Oil has to cross at the foot of a zinc furnace to reach the cylinder at its front, which helps to pull the die casting machine's clamp onto the nozzle. Heights are above the furnace shelf; depths run from the machine's middle plane. Everything lies in one upright plane across the machine.

- Front fitting: a cutting ring socket for Ø12 pipe, opening downward, 274 mm in front of the middle. The pipe ends at a height of 364 mm.
- Rear tee: the same kind of socket, opening forward, its axis 10 mm high. The pipe ends 262 mm behind the middle.
- Furnace casing: 250 mm to the front and rear of the middle, its underside 20 mm high, its end 3 mm beside the plane.
- Oil: 80 bar as it pulls, and 5.3 L/min from 877 mm² of piston at 100 mm/s. When the clamp is pushed back off the nozzle, 80 bar acts on the piston's full 1257 mm², and a throttle holds back the oil that leaves by this pipe. It can then reach 80 × 1257 / 877 = 115 bar.
- The furnace's zinc, up to 430 °C, could spill.
- 100 machines a year.

Hot zinc could burn through a rubber hose here, so the line is one steel pipe. It is S235 hydraulic tube, 12 mm outside to suit the cutting rings, bent once and zinc plated.

The wall is 1.5 mm. At 115 bar it sees 11.5 MPa × 9 / (2 × 1.5) = 34.5 MPa, far below the 235 MPa at which S235 yields. Through the 9 mm bore the oil moves at 88,000 mm³/s / 64 mm² = 1.4 m/s, which costs little pressure.

The pipe comes straight down in front of the casing, 18 mm clear of it, and then runs level to the tee. Over the shelf and under the casing's edge it has at least 4 mm of air.

That small gap sets the bend. With a radius of 24 mm the pipe is already level where it reaches the casing's front. A much wider bend would still be rising there, toward the casing. Both ends stay straight, so the cutting rings grip round tube.

CAD program (OpenSCAD, mm):

```openscad
// Pull pipe.
// Z = 0 is the axis of the level run, 10 mm above the furnace shelf.
// Y = 0 is the machine's middle plane, and the front is toward -Y.
// CLAMP_Z and PIPE_Z are heights above the floor.

$fn = 96;

SLOPE = 13;
CLAMP_Z = 1098;
CONTACT_Z = -75;
CONTACT_PORT_U = [360, 606, 666];
PIPE_Y = 274;
PIPE_Z = 570;
PIPE_D = 12;
PIPE_WALL = 1.5;
PIPE_BEND = 24;
eps = 0.01;

// Height of a point given along and square to the sloping clamp
function on_clamp_z(u, z = 0) = CLAMP_Z - u * sin(SLOPE) + z * cos(SLOPE);

function pipe_rise(k) = on_clamp_z(CONTACT_PORT_U[k], CONTACT_Z) - 20 - PIPE_Z;

// Down the front of the furnace and under it to the tee behind.
module cross_pipe(k, d, over = 0) {
    translate([0, -PIPE_Y, PIPE_BEND - eps])
        cylinder(d = d, h = pipe_rise(k) - PIPE_BEND + eps + over);

    translate([0, PIPE_BEND - PIPE_Y, PIPE_BEND])
        rotate([90, 0, 90])
            rotate([0, 0, 180])
                rotate_extrude(angle = 90)
                    translate([PIPE_BEND, 0])
                        circle(d = d);

    translate([0, PIPE_BEND - PIPE_Y - eps, 0])
        rotate([-90, 0, 0])
            cylinder(d = d, h = 2 * PIPE_Y - 12 - PIPE_BEND + eps + over);
}

difference() {
    cross_pipe(0, PIPE_D);
    cross_pipe(0, PIPE_D - 2 * PIPE_WALL, over = 1);
}
```
